Two ball bearings carry a suspension rocker on a fixed, hard-chromed shaft of 12 mm. Something has to keep them apart.

The bearings are size 6001: bore 12 mm, inner ring 17.1 mm outside, sealed. Measured along the shaft from the rocker's middle, their facing sides lie at +8 and -8 mm. The part sits between them on the shaft and may touch only the inner rings, which stand still while the seals and outer rings swing. Around it the rocker has a 24 mm hole.

A slightly skewed pushrod can press it endwise with about 200 N, a tenth of the spring's force at full bump. Water gets in. There is one in each of two rockers, so we need 200 a year. It is slid on by hand.

Length is the size that counts: 16 mm, with square ends, so that the inner rings stand exactly as far apart as their seats.

The outside diameter is 16 mm. That is 1.1 mm less than the inner ring, so the sleeve cannot rub on a seal. The bore is 12.2 mm and slides over the chromed shaft without scratching it. A wall of 1.9 mm remains, with 84 mm2 of end face. At 200 N the pressure is 2.4 MPa, so strength does not matter.

Water does. Plating on such a small sleeve would wear at the ends and add to its length, so I choose stainless steel 303, which needs no finish and cuts freely. It is turned from bar: bore, outside and one face in one clamping, then parted off to length.

The part in CadQuery (millimetres):

```python
"""Rocker inner spacer: z along the shaft, from one end of the sleeve; the rocker's middle lies at z = 8."""

import cadquery as cq

PIVOT_D = 12
ROCKER_T = 10
BEARING = {"6001": (12, 28, 8, 17.1), "6203": (17, 40, 12, 24.4)}  # bore, outside, width, inner ring; sealed on both sides
ROD_END = {8: (12, 9, 24, 15.88, 42, 25), 10: (14, 10.5, 28, 19.05, 48, 29)}  # ball width, eye width, eye, ball, reach, thread


def sleeve(outside, bore, length):
    return cq.Workplane("XY").circle(outside / 2).circle(bore / 2).extrude(length)


ROCKER_OUT = ROD_END[8][0] / 2 + ROCKER_T  # the rocker's outer faces
ROCKER_INNER_SPACER = (16, PIVOT_D + 0.2, 2 * (ROCKER_OUT - BEARING["6001"][2]))

result = sleeve(*ROCKER_INNER_SPACER)
```
